Background: each shin of a toy robot has a raised white pad on its inner and outer side, over the seam between the front and rear shells.

Datum: the seam where the shin is widest; x fore and aft, y up, z outward.
- An opening 7.1 mm long in x and 3.1 mm high goes through the 1.6 mm ABS wall, half of it in each shell.
- The surface curves away. At 9.4 mm it has dropped about 0.7 mm toward the front and 0.4 mm toward the rear. At 6 mm it has dropped 0.7 mm below and 0.1 mm above.
- One shape must serve both sides of both legs, so front and rear change places.
- The pad is cemented to the rear shell alone; screws hold the front shell.
- On the inner side, the plane midway between the legs is about 3.2 mm from the datum.
- Fingers only; edges rounded.
- 200,000 a year.

One shape on both sides means that the pad must be symmetric fore and aft, though the shin isn't. I shape its underside to the flatter rear curve at both ends. At the front end that leaves a gap of about 0.3 mm. It stays open, since no cement goes on the front shell, but it is far too narrow for a finger. A second mould would cost more than that gap is worth.

The pad is about 18.5 × 12 mm where it meets the shin, with corners of about 4.5 mm. It stands 1 mm out, which reads clearly as a raised plate and leaves about 4 mm between the pads of the two legs. Its sides lean in by 5 degrees and its edge is rounded by 0.9 mm.

A spigot of 7 × 3 mm fills the opening with 0.05 mm of play all round. It places the pad, keeps it from turning, and at 1.6 mm long ends level with the inside of the wall. Injection-moulded white ABS matches the shin and cements to it.

The spigot is cored from its inner end by a pocket of 5.8 × 1.8 mm, 1.6 mm deep, which leaves walls of 0.6 mm. A solid one would make a lump 2.6 mm deep with the plate, behind a face only 1 mm thick, and a sink mark would show there.

CAD program (CadQuery, mm):

```python
"""Shin pad."""

import math
import cadquery as cq

WALL = 1.6  # head, trunk, shins and feet
RIB_DRAFT = 0.6  # ribs, bosses and bores
SHIN_RIM = (0, 22.6, 4.3, 38.7)
SHIN_REAR_ROWS = [SHIN_RIM, (9.9, 22.35, 4.95, 37.9), (19.8, 21.4, 5.5, 33.7), (23.2, 17.5, 5.8, 30.6), (23.7, 5, 14, 23)]
SHIN_MID = 0.3  # where a section is widest, as a share of its height
SHIN_FULL, SHIN_TIP = (2.8, 2.8, 4.4, 4.4), 4  # how square its four quarters are (2 an ellipse), and the same at the flat
SHIN_START = -1.3  # the angle at which each section begins
PAD, PAD_Z, PAD_SPIGOT, PAD_DRAFT = (18.8, 12.3, 1), 14.2, (7, 3), 5
PAD_SPIGOT_WALL = 0.6  # the spigot is cored to this, so that the face doesn't sink
X, Y = cq.Vector(1, 0, 0), cq.Vector(0, 1, 0)


def slope(degrees):
    return math.tan(math.radians(degrees))


def blend(rows, t):
    """The row at t (0 to 1) on the cubic B-spline that has these rows as its control polygon."""
    spans = len(rows) - 3
    knots = [0] * 3 + [k / spans for k in range(spans + 1)] + [1] * 3
    first = min(int(t * spans), spans - 1)
    work = list(rows[first:first + 4])
    for level in (1, 2, 3):
        for j in range(3, level - 1, -1):
            a = (t - knots[first + j]) / (knots[first + j + 4 - level] - knots[first + j])
            work[j] = [p + a * (q - p) for p, q in zip(work[j - 1], work[j])]
    return work[3]


def spot(t, angle):
    """A point of the shin's skin: sections in x and z, rising along y."""
    h, half, v0, v1 = blend(SHIN_REAR_ROWS, t)
    vm = v0 + (v1 - v0) * SHIN_MID
    a, b = math.cos(angle), math.sin(angle)
    quarter = SHIN_FULL[(0 if a > 0 else 1) if b > 0 else (3 if a > 0 else 2)]
    n = quarter + (SHIN_TIP - quarter) * t * t
    r = (abs(a) ** n + abs(b) ** n) ** (-1 / n)
    return cq.Vector(r * a * half, h, vm + r * b * (v1 - vm if b > 0 else vm - v0))


def ring(t, inset, count=40):
    """Evenly spaced points of one section, moved in square to the skin."""
    _, _, low, high = SHIN_RIM
    centre = cq.Vector(0, 1, low + (high - low) * SHIN_MID)
    angles = [2 * math.pi * k / 160 + SHIN_START for k in range(161)]
    fine = [spot(t, angle).toTuple() for angle in angles]
    run = [0]
    for p, q in zip(fine, fine[1:]):
        run.append(run[-1] + math.dist(p, q))
    points, k = [], 0
    for s in (run[-1] * j / count for j in range(count)):
        while run[k + 1] <= s:
            k += 1
        angle = angles[k] + (angles[k + 1] - angles[k]) * (s - run[k]) / (run[k + 1] - run[k])
        p = spot(t, angle)
        around = spot(t, angle + 0.01) - spot(t, angle - 0.01)
        rise = spot(min(t + 0.01, 1), angle) - spot(max(t - 0.01, 0), angle)
        out = around.cross(rise).normalized()
        if out.dot(p - centre) < 0:
            out = out * -1
        if t == 0:
            out = out - Y * out.dot(Y)
        elif t == 1:
            out = Y
        points.append(p - out * inset)
    return points


def closed_curve(points):
    return cq.Wire.assembleEdges([cq.Edge.makeSpline(points, periodic=True, parameters=list(range(len(points) + 1)))])


def pad_place():
    """On the left side of a shin."""
    return cq.Location(cq.Plane(origin=(SHIN_RIM[1], 0, PAD_Z), xDir=Y, normal=X))


def shin_pad_form():
    length, height, proud = PAD
    outline = cq.Sketch().rect(length, height).vertices().fillet(4.6)
    return (
        cq.Workplane("XY", origin=(0, 0, -2))
        .placeSketch(outline)
        .extrude(2 + proud, taper=PAD_DRAFT)
        .faces(">Z")
        .edges()
        .fillet(0.9)
    )


def shin_pad_hollow():
    half = cq.Solid.makeLoft([closed_curve(ring(k / 18, -0.02)) for k in range(19)])
    shin = cq.Workplane(obj=half).union(cq.Workplane(obj=half.mirror("XZ")))
    spigot = cq.Workplane("XY", origin=(0, 0, -WALL)).rect(*PAD_SPIGOT).extrude(3)

    # cores the spigot
    depth = WALL + 0.5
    x, y = (size - 2 * PAD_SPIGOT_WALL + 2 * depth * slope(RIB_DRAFT) for size in PAD_SPIGOT)
    core = cq.Workplane("XY", origin=(0, 0, -depth)).rect(x, y).extrude(depth, taper=RIB_DRAFT)

    return cq.Workplane(obj=shin.val().moved(pad_place().inverse)).cut(spigot).union(core)


form = shin_pad_form()
hollow = shin_pad_hollow()

result = form.cut(hollow)
```
